This front shell closes an opening in a UPS's 1.5 mm panel and carries a power module's breakers and cords indoors; 3,000 a year. In mm from its face's middle (x right, y up), the panel lies 25 behind, with M4 holes at (±85.5, 72.5) only and a 183-wide opening from y -66.5 to 65.5. It carries eight 22.2 x 19.6 double-D cord bushings at x -77, y ±15.75, ±47.25 and y 2, x -20.5, 5.5, 47.5, 73.5, any one pulled forward with 156 N; M10 collars, flat 4.3 right of centre, at (-38.5, ±44); breakers at x 1.5, 61.5, y ±39, with M3 threads on 42.2 x 19.1 and a 26 x 12 drum, axis 8 deep, 2.5 left and 9.55 below centre; M4 studs at (-59, ±42.5), an M6 stud at (26.5, 0), and M3 cover screws through its right side at y ±45, 20 deep.

With screws only above the opening, the lower edge has to hook on. Two 15 mm tabs at x ±60 pass through the opening and turn 4 mm down behind the panel. Their gap is 3.2 mm. At 2.2 mm the 1.5 mm inner bend starts 0.7 mm behind the panel's front, so the sheet's rear corner runs 0.23 mm into it and lifts the shell by nearly all the 0.25 mm that the M4 screws have in their holes, before any paint. At 3.2 mm the bend starts 0.2 mm behind the sheet. The turned-down ends then stand 1.7 mm behind it, so a pulled cord can draw the lower edge forward by up to that much.

The lowest left cord loads the left tab with about 151 N. Acting at the tab's tip, that bends its 1.5 mm root to 151 x 4.75 / 5.6 = 128 MPa, with 7 MPa of tension on top. DC01 steel yields at 140 MPa or more, so 1.5 mm is the least I accept.

The shell is laser-cut, folded and powder coated after the studs are welded. At 188 mm wide, its side walls stand outside the opening. The top wall turns up into a 12 mm flange with 4.5 mm holes. One bend radius and relieved corners suit the brake.

The drums get 29.5 x 14 mm windows, 1 mm clear on each flank. M3 holes are 3.6 mm, and the D holes keep the button breakers from turning.

The model, in FreeCAD:

```python
"""Tray."""

import FreeCAD as App
import Part
from FreeCAD import Vector

tray_w, tray_h, tray_d, tray_t, corner_gap = 188, 133, 25, 1.5, 0.5
flange_h = 12
flange_chamfer = 5
mount_d, mount_u, mount_v = 4.5, 85.5, (tray_h + flange_h) / 2  # for the UPS's two M4 screws
hook_w, hook_u, hook_drop, hook_gap, hook_chamfer = 15, 60, 4, 3.2, 1.5  # tabs that hook behind the UPS's 1.5 panel, their bends clear of its rear corner
m3_clear = 3.6
pole_pitch, insert_span = 19.1, 42.2
breaker_us, breaker_v = (1.5, 61.5), 39
breakers = [(u, v) for u in breaker_us for v in (breaker_v, -breaker_v)]
handles = [(u, v - pole_pitch / 2) for u, v in breakers]
guard_screws = [(u + side * insert_span / 2, v) for u, v in handles for side in (-1, 1)]
face_screws = [(u, v + pole_pitch) for u, v in guard_screws]
window_l, window_w = 29.5, 14
button_u, button_v = -38.5, 44
buttons = [(button_u, button_v), (button_u, -button_v)]
collar_d = 10
collar_flat = 4.3
collar_hole_d, collar_hole_flat = collar_d + 0.4, collar_flat + 0.2
column_u, column_pitch, row_v, pair_us, pair_pitch = -77, 31.5, 2, (-7.5, 60.5), 26
outlets = [(column_u, column_pitch * (1.5 - k)) for k in range(4)] + [(u + side * pair_pitch / 2, row_v) for u in pair_us for side in (-1, 1)]
bush_hole_d = 22.2
bush_hole_flats = 19.6
side_screw_v = 45
side_screw_depth = 20
wall_holes = [(side_screw_v, 0), (-side_screw_v, 0)]


def round_hole(d):
    return Part.makeCylinder(d / 2, tray_d, Vector(0, 0, -tray_d))


def double_d(d, flats):
    return round_hole(d).common(Part.makeBox(flats, 2 * d, tray_d, Vector(-flats / 2, -d, -tray_d)))


def single_d(d, flat):
    return round_hole(d).common(Part.makeBox(2 * d, 2 * d, tray_d, Vector(flat - 2 * d, -d, -tray_d)))


def sheet(corners, length):
    """An outline of (y, z, bend radius) corners, extruded along x and centred on x = 0."""
    points = [Vector(-length / 2, y, z) for y, z, r in corners]
    solid = Part.Face(Part.makePolygon(points + points[:1])).extrude(Vector(length, 0, 0))
    for y, z, r in corners:
        if r:
            edges = [e for e in solid.Edges if (e.CenterOfMass - Vector(0, y, z)).Length < 0.01]
            solid = solid.makeFillet(r, edges)
    return solid


def channel(span, length, depth, t):
    """A face on z = 0 with two walls folded to -z, bent to an inner radius of t."""
    s = span / 2
    return sheet(
        [
            (-s, -depth, 0),
            (-s, 0, 2 * t),
            (s, 0, 2 * t),
            (s, -depth, 0),
            (s - t, -depth, 0),
            (s - t, -t, t),
            (-s + t, -t, t),
            (-s + t, -depth, 0),
        ],
        length,
    )


def pan(width, height, depth, t):
    """A face on z = 0 with four walls folded to -z; top and bottom lap the sides, and the corners are relieved."""
    parts = []
    for angle, span, length, lap in ((0, height, width, 0), (90, width, height, t + corner_gap)):
        folded = [channel(span, length - 4 * t, depth, t)]
        for y in (-span / 2, span / 2 - t):
            folded.append(Part.makeBox(length - 2 * lap, t, depth - 2 * t, Vector(lap - length / 2, y, -depth)))
        parts += [p.rotated(Vector(0, 0, 0), Vector(0, 0, 1), angle) for p in folded]
    return parts[0].multiFuse(parts[1:]).removeSplitter()


def lip(tip, z, width, corner):
    """The top wall's lower half, turned outwards at middle height z as far as tip, with chamfered corners."""
    y, t, bottom = tray_h / 2, tray_t, z - tray_t / 2
    solid = sheet(
        [
            (y - t, -tray_d / 2, 0),
            (y - t, bottom, 2 * t),
            (tip, bottom, 0),
            (tip, bottom + t, 0),
            (y, bottom + t, t),
            (y, -tray_d / 2, 0),
        ],
        width,
    )
    edges = [e for e in solid.Edges if e.BoundBox.YMin > tip - 0.01 and e.BoundBox.XLength < 0.01]
    return solid.makeChamfer(corner, edges)


wall, flange_z, hook_z = (tray_h - tray_t) / 2, tray_t / 2 - tray_d, -tray_d - hook_gap - tray_t / 2
tray = pan(tray_w, tray_h, tray_d, tray_t)

# the top wall turns up into the flange
tray = tray.cut(Part.makeBox(tray_w, tray_t, 2 * tray_t, Vector(-tray_w / 2, wall - tray_t / 2, -tray_d)))
tray = tray.fuse(lip(tray_h / 2 + flange_h, flange_z, tray_w, flange_chamfer))

# hooks
hook = lip(tray_h / 2 + hook_drop, hook_z, hook_w, hook_chamfer).rotated(Vector(0, 0, 0), Vector(0, 0, 1), 180)
for u in (-hook_u, hook_u):
    tray = tray.fuse(hook.translated(Vector(u, 0, 0)))
tray = tray.removeSplitter()

window = Part.makeBox(window_l, window_w, tray_d, Vector(-window_l / 2, -window_w / 2, -tray_d))
for cutter, places in (
    (double_d(bush_hole_d, bush_hole_flats), outlets),
    (single_d(collar_hole_d, collar_hole_flat), buttons),
    (window, handles),
    (round_hole(m3_clear), guard_screws + face_screws),
    (round_hole(mount_d), [(-mount_u, mount_v), (mount_u, mount_v)]),
):
    for u, v in places:
        tray = tray.cut(cutter.translated(Vector(u, v, 0)))

# for the cover's screws
for v, w in wall_holes:
    tray = tray.cut(
        Part.makeCylinder(m3_clear / 2, tray_t, Vector(tray_w / 2 - tray_t, v, w - side_screw_depth), Vector(1, 0, 0))
    )

result = tray.removeSplitter()
Part.show(result)
```
